Torque leaves a robot's joint drive through a steel hub and goes into an aluminium arm. Your part lies on the arm's outer side, takes the screw heads, and keeps the arm centred on the hub. Twelve per machine, so 24 a year.

Datum: z along the joint axis. The hub's flat face is at z = 85; the arm lies on it up to z = 97. Arm and hub both have a 26 mm bore in the middle. The hub's is free down to z = 74, where another steel part's spigot fills it without a seal. The gear lies behind that.

The hub has twelve M6 threads on an 80 mm circle and eight M5 on 40 mm. One M6 lies on the x axis, and the first M5 lies 22.5° from that axis. Tightened, they pull 12.9 and 9.1 kN each. The joint peaks at 840 N m, and its brake can hold 1,120. Reckon with 0.15 friction on dry faces.

On six of the twelve arms the part faces up, in a recess 95 mm across. It sits in rain and mud.

Friction between arm and hub has to carry the torque, so the flange must press on the arm and nowhere else. The M6 screws give 0.15 × 12 × 12.9 kN × 40 mm = 929 N m, and the M5 screws 218 more. Together that beats the brake's 1,120.

The disc is 94 mm across, 4 mm thick, and seats only on the arm. A spigot just under 26 mm passes the arm and enters the hub by 6 mm. It ends at z = 79, 5 mm short of the bottom, so no stack of tolerances can make it touch and lift the disc. It lies inside the inner screws, which therefore clamp straight through the arm. A 20 mm bore leaves its wall 3 mm thick.

That bore stops at z = 97, so that the disc closes it with its full 4 mm. If it went right through, rain and mud would stand in it and in the hub on the six arms where the part faces up, 27 mm deep, over the unsealed spigot before the gear.

The part sits in the wet, and paint under the screw heads would creep and cost preload. So it is bare stainless 303, which also turns well. It is turned and drilled. For the second chucking it is held by the disc's rim, as the thin spigot is no grip.

The model, in CadQuery:

```python
"""Hip flange. Seats on the fork's arm alone: both circles of screws clamp disc and arm to the hub's flat face. The spigot only centres the arm on the hub; its bore stops under the disc, which keeps rain and mud out."""

import cadquery as cq

EDGE = 0.5  # lead-in chamfers
PLAY = 0.03  # off a spigot's diameter
CLEAR = {3: 3.4, 4: 4.5, 5: 5.5, 6: 6.6, 8: 9, 10: 11}
ARM = 12  # a fork's arm under its flange
DISC_T = 4
SPIGOT_ENTRY = 6  # how far the output flange's spigot enters the hub's bore, where its end stands free
FLANGE_SCREWS = 12
CUP_SCREWS = 8

# z is the drive's axis, with 0 midway between the fork's arms and the output at +z
fork = 85  # from the middle to an arm's inner face
disc = 94  # bright output flange
spigot_bore = 20  # the output flange's, blind: the disc closes it
flange_pcd = 80
flange_m = 6
inner = (40, 5)  # the flange's inner screws: circle, thread
hub_bore = 26  # takes the clamp disc's spigot from one end, and the flange's from the other

arm_z = fork + ARM
pilot, low = hub_bore - PLAY, fork - SPIGOT_ENTRY

spigot = (
    cq.Workplane("XY", origin=(0, 0, low))
    .circle(pilot / 2)
    .circle(spigot_bore / 2)
    .extrude(arm_z - low)
    .faces("<Z")
    .edges()
    .chamfer(EDGE)
)

flange = (
    cq.Workplane("XY", origin=(0, 0, arm_z))
    .circle(disc / 2)
    .extrude(DISC_T)
    .faces("<Z or >Z")
    .edges()
    .chamfer(EDGE)
    .union(spigot)
)

flange = (
    flange.faces(">Z")
    .workplane(origin=(0, 0, 0))
    .polarArray(flange_pcd / 2, 0, 360, FLANGE_SCREWS)
    .hole(CLEAR[flange_m])
    .faces(">Z")
    .workplane(origin=(0, 0, 0))
    .polarArray(inner[0] / 2, 180 / CUP_SCREWS, 360, CUP_SCREWS)
    .hole(CLEAR[inner[1]])
)

result = flange
```
